Four of these hold a plastic switch box behind an upright 12 mm bulkhead on a field robot, eight a year. Each sits beside the box, between its side wall, 80 mm from the robot's middle plane, and the plane of the hull's side, at 92 mm. The bulkhead has a 5.5 mm hole for an M5 × 20 screw at 86 mm. The box wall takes two 2.9 mm tapping screws, 28 and 36 mm behind the bulkhead, driven from the hull's side. The lugs stand in two pairs, 123 mm apart in height. The worst load is a hand hitting the stop button on the box with 150 N, 77 mm behind the bulkhead. It works outdoors, in damp and vibration.

The blow on the button tries to tip the box off the bulkhead: 150 × 77 / 123 = 94 N on the upper pair. Almost any metal block stands that, so I look for the one with the least work. A 12 mm flat bar of 6061 fills the gap between box and hull side exactly, and that is too tight: the bar can be 0.2 mm over, and the plastic box, 160 mm wide, as much on each side. At the full 12 mm, the box could then jam between the lugs. The lug is therefore 11.5 mm thick, with the thread in the middle of that, which leaves 0.25 mm free on either side; the tapping screws draw the box wall up to it. So the bar is sawn to 42 mm, milled on one broad face, drilled and tapped.

The M5 thread goes into the end face, 11 mm deep. The screw reaches 8 mm into it, and 3.25 mm of metal remains on either side. The two 3.4 mm cross holes start well beyond the bottom of that thread, so the screws can't meet. The lug is 25 mm wide, as the bar is sold, which gives it a broad foot on the bulkhead and keeps it from rocking. Nothing stands in the way of that width.

The model in build123d (millimetres):

```python
"""Box lug. x runs back from the bulkhead, z from the box's side wall out to the hull's side; y is upright."""

from functools import cache
from build123d import *

PITCH = {3: 0.5, 4: 0.7, 5: 0.8, 6: 1, 8: 1.25, 10: 1.5, 12: 1.75}  # ISO coarse threads
CLEAR = {3: 3.4, 4: 4.5, 5: 5.5, 6: 6.6, 8: 9, 10: 11, 12: 12.2}
INNER_D = 92
BOX_D = 80
LUG_SIZE = (42, 25, INNER_D - BOX_D)  # length, width, and the room between box and hull's side
LUG_PLAY = 0.25  # free on either side in that room, so that the box can't jam
LUG_SCREWS = (28, 36)


def rod(dia, z0, z1, mode=Mode.ADD):
    with Locations((0, 0, (z0 + z1) / 2)):
        Cylinder(dia / 2, abs(z1 - z0), mode=mode)


def hole(dia, z0, z1):
    rod(dia, z0, z1, Mode.SUBTRACT)


def block(xs, ys, zs, mode=Mode.ADD):
    with Locations((sum(xs) / 2, sum(ys) / 2, sum(zs) / 2)):
        Box(abs(xs[1] - xs[0]), abs(ys[1] - ys[0]), abs(zs[1] - zs[0]), mode=mode)


def both(half):
    return -half, half


def tapped(size, depth):
    """A blind thread down from the current places, drilled three pitches deeper."""
    hole(size, 0, -depth)
    hole(round(size - PITCH[size] + 0.01, 1), 0, -depth - 3 * PITCH[size])


def pointing(point, way):
    return Location(Plane(point, z_dir=way))


@cache
def make_box_lug():
    with BuildPart() as lug:
        block((0, LUG_SIZE[0]), both(LUG_SIZE[1] / 2), (LUG_PLAY, LUG_SIZE[2] - LUG_PLAY))
        with Locations(*[(x, 0) for x in LUG_SCREWS]):
            hole(CLEAR[3], 0, LUG_SIZE[2])
        with Locations(pointing((0, 0, LUG_SIZE[2] / 2), (-1, 0, 0))):
            tapped(5, 11)
    return lug.part


result = make_box_lug()
```
